Outer walls for an incubator: both sides, the rear and the edges of the front. x is from the centreline, y back from the front face, z from the ground, in mm.

- An insulated tank, 647.4 wide and reaching back to y = 563.9, is lowered in from above. Its front sheet ends at x = ±308 and must lie behind the front edges.
- A front panel, x = ±302, lies flush between those edges.
- A base closes it below, from z = 25. A deck is screwed on at (x, z) = (±317, 866) in front and (±200, 868) behind.
- Outer door: hinges on M4 screws at x = 315, z = 80, 100, 740 and 760, left or right. The pin stands 16 outboard of the screws. With 100 N on the open door's edge, each hinge takes 150 N sideways.
- Access port: rubber sleeve for a 40 mm hole at x = -210, z = 708.
- Whole cabinet, with projections: at most 750 x 720.
- Dry room air, ethanol splashes. 3,000 a year.

The wrap meets neither tank water nor chamber air, so powder-coated DC01 does, at less cost than stainless. One 1.2 mm sheet is laser-cut and folded four times into a shell, 660 x 567 mm and 851 mm high. It is open above, where the tank comes in with 5 mm to spare at each side and 2 mm behind. Its front sheet passes between the hinges' backing plates with 2 mm to spare at each side.

The front edges turn in by 27 mm, to x = ±303. They cover the tank's front sheet by 5 mm, leave a 1 mm joint to the front panel, and carry the hinges. The hinge holes lie 15 mm from the side face, well clear of the bend. They are drilled 3.3 mm through flange and backing plate and tapped M4, on both sides so that the door can hang on either. The threads are plugged while the wrap is coated.

The hinge flange needs more than the sheet. With the pin 16 mm outboard, 150 N pries on it with 150 x 16 = 2,400 N mm. Over the 40 mm height of a hinge leaf, 1.2 mm sheet has a section modulus of 40 x 1.2² / 6 = 9.6 mm³, so the stress in the sheet alone is 2,400 / 9.6 = 250 MPa. DC01 may yield at 140 MPa: the sheet alone is too weak by a factor of 1.8. So each of the four hinge places has a 3 mm steel plate, 17 mm wide and 60 mm high, welded on behind the flange from x = 310 to 327. The tank's insulation starts at y = 14, well behind the plates. Over the same 40 mm the plate alone has 40 x 3² / 6 = 60 mm³, which brings the stress down to 40 MPa. It still has to be tested with the door loaded.

The part in FreeCAD (millimetres):

```python
"""Wrap."""

import FreeCAD as App
import Part
from FreeCAD import Vector

WIDTH = 660
DEPTH = 567
SHEET = 1.2
WRAP_Z0, WRAP_Z1, SEAM = 25, 876, 1
CLEAR = 4.5
TAP = 3.3  # drill for M4
PANEL_W = 604
PORT_X = -210
PORT_Z = 708
PORT_HOLE = 40
HINGE_X = -331
HINGE_Z = (90, 750)
LEAF_H = 40
LEAF_HOLE = 16
BACKING_X, BACKING_W, BACKING, BACKING_H = 310, 17, 3, 60  # plates behind the hinges
LEAF_SCREWS = [(HINGE_X + LEAF_HOLE, z + s * LEAF_H / 4) for z in HINGE_Z for s in (-1, 1)]
WRAP_SCREWS = [(-317, 866), (317, 866)]
REAR_SCREWS = [(-200, 868), (200, 868)]


def holes(y, diameter, spots, reach=5):
    """Cylinders along y, centred on the plane at y, at the x and z of the spots."""
    return [
        Part.makeCylinder(diameter / 2, 2 * reach, Vector(x, y - reach, z), Vector(0, 1, 0))
        for x, z in spots
    ]


def rounded_box(width, depth, height, corner, radius):
    """Box with its four upright edges rounded."""
    box = Part.makeBox(width, depth, height, corner)
    uprights = [e for e in box.Edges if e.BoundBox.ZLength > height / 2]
    return box.makeFillet(radius, uprights)


x, edge = WIDTH / 2, PANEL_W / 2 + SEAM
height = WRAP_Z1 - WRAP_Z0

outside = rounded_box(WIDTH, DEPTH, height, Vector(-x, 0, WRAP_Z0), 2 * SHEET)
inside = rounded_box(
    WIDTH - 2 * SHEET,
    DEPTH - 2 * SHEET,
    height + 2,
    Vector(-x + SHEET, SHEET, WRAP_Z0 - 1),
    SHEET,
)
opening = Part.makeBox(2 * edge, SHEET + 2, height + 2, Vector(-edge, -1, WRAP_Z0 - 1))
wrap = outside.cut(inside).cut(opening)

# Backing plates, welded on behind the flanges
plates = [
    Part.makeBox(BACKING_W, BACKING, BACKING_H, Vector(left, SHEET, z - BACKING_H / 2))
    for left in (BACKING_X, -BACKING_X - BACKING_W)
    for z in HINGE_Z
]
wrap = wrap.fuse(plates)

cutters = holes(0, TAP, [(s * sx, z) for sx, z in LEAF_SCREWS for s in (1, -1)])
cutters += holes(0, CLEAR, WRAP_SCREWS)
cutters += holes(DEPTH, CLEAR, REAR_SCREWS)
cutters += holes(DEPTH, PORT_HOLE, [(PORT_X, PORT_Z)])
wrap = wrap.cut(cutters)

result = wrap.removeSplitter()
Part.show(result)
```
